- In a fused switch, this crank turns with the hand-driven spindle and draws a second, loose crank along through a catch. When the catch trips, the loose crank flies back alone.
- Datum: the spindle's axis, angles anticlockwise from the front, 0° toward the rotor's axis, 90 away.
- Spindle: steel, 22.225 across flats.
- A spring of up to 2.2 kN acts on a pin with a 12 mm spigot, at radius 40, 70°.
- The catch's nose reaches in to radius 38.5, between 104.9° and 116.6°. Closing turns clockwise. Turning back must drive the nose too, and pick it up again after a trip.
- A disc of radius 65 on the rotor must lock this crank whenever its full rim faces it.
- If the rotor jams, 130 N m passes to the nose.
- 200 a year.

Notch, hollow and pin hole lie in one plane, so this is a flat crank of 6.35 plate. It must be welded to spindle and pin, yet hard where the nose rubs. I use S355 and case-harden only the tooth, some 25 mm from either weld, then grind its face.

The notch runs from 104.5° to 117°, so the nose has 0.4° of play on each side. The tooth behind it rises from 38.5 to 42 and pushes the nose when closing. In a jam it bears 130 / 0.041 = 3.2 kN.

The other wall is a heel that rises to 47. It drives the nose back to open. After a trip, the tooth's sloping back lifts the nose as the spindle returns; the nose drops into the notch, and the higher heel keeps it from running past.

Toward the rotor I cut a hollow of radius 65.5. The disc's rim turns in it with 0.5 to spare and blocks the crank. Between hollow and hexagon, over 11 mm of metal remains.

CAD program (FreeCAD, mm):

```python
"""Notched crank. It carries the spring, and the position disc locks it by its hollow. The catch's nose lies in its notch, before the tooth's face."""

from math import cos, hypot, radians, sin

import FreeCAD as App
import Part
from FreeCAD import Vector


def polar(radius, angle, about=Vector(0, 0, 0)):
    return about + Vector(radius * cos(radians(angle)), radius * sin(radians(angle)), 0)


PLATE = 6.35
CENTRES = 90
SPINDLE_HEX = 22.225
CRANK_HEX = SPINDLE_HEX + 0.2
TOGGLE_R = 40
TOGGLE_ANGLE = 70
PIN = 12
LOCK_R, TOGGLE_DISC_R, ROOT_R = 65, 35, 0.6
NOTCH_R, TOOTH_R, TOOTH_ANGLE, HEEL_R, HEEL_ANGLE = 38.5, 42, 117, 47, 104.5  # the notch, its angles from the line of centres
ARM_R = 11


def prism(points, amount):
    return Part.Face(Part.makePolygon(points + points[:1])).extrude(Vector(0, 0, amount))


def upright_edges(shape):
    return [e for e in shape.Edges if e.BoundBox.ZLength > PLATE / 2]


def hexagon(flats, amount, corner):
    radius = flats / 2 / cos(radians(30))
    body = prism([polar(radius, 60 * i) for i in range(6)], amount)
    return body.makeFillet(corner, upright_edges(body))


pin = polar(TOGGLE_R, TOGGLE_ANGLE)

disc = Part.makeCylinder(TOGGLE_DISC_R, PLATE)

# the arm starts inside the disc and ends round about the pin
right, left = TOGGLE_ANGLE - 90, TOGGLE_ANGLE + 90
arm = Part.Face(Part.Wire([
    Part.LineSegment(polar(ARM_R, left), polar(ARM_R, right)).toShape(),
    Part.LineSegment(polar(ARM_R, right), polar(ARM_R, right, pin)).toShape(),
    Part.Arc(polar(ARM_R, right, pin), polar(ARM_R, TOGGLE_ANGLE, pin), polar(ARM_R, left, pin)).toShape(),
    Part.LineSegment(polar(ARM_R, left, pin), polar(ARM_R, left)).toShape(),
])).extrude(Vector(0, 0, PLATE))

tooth = prism([Vector(0, 0, 0)] + [polar(*p) for p in [
    (HEEL_R, TOGGLE_ANGLE + 8), (HEEL_R, HEEL_ANGLE), (NOTCH_R, HEEL_ANGLE), (NOTCH_R, TOOTH_ANGLE),
    (TOOTH_R, TOOTH_ANGLE), (TOOTH_R, TOOTH_ANGLE + 5), (TOGGLE_DISC_R - 0.1, TOOTH_ANGLE + 32)]], PLATE)

crank = disc.multiFuse([arm, tooth]).removeSplitter()

# the inner corners: both sides of the notch, and where the arm and the tooth's back meet the disc
roots = [e for e in upright_edges(crank)
         if hypot(e.CenterOfMass.x, e.CenterOfMass.y) < NOTCH_R + 0.1 and e.CenterOfMass.y > 1]
crank = crank.makeFillet(ROOT_R, roots)

crank = crank.cut(Part.makeCylinder(LOCK_R + 0.5, PLATE, Vector(CENTRES, 0, 0)))
crank = crank.cut(hexagon(CRANK_HEX, PLATE, ROOT_R))
crank = crank.cut(Part.makeCylinder((PIN + 0.1) / 2, PLATE, pin))

result = crank.removeSplitter()
Part.show(result)
```
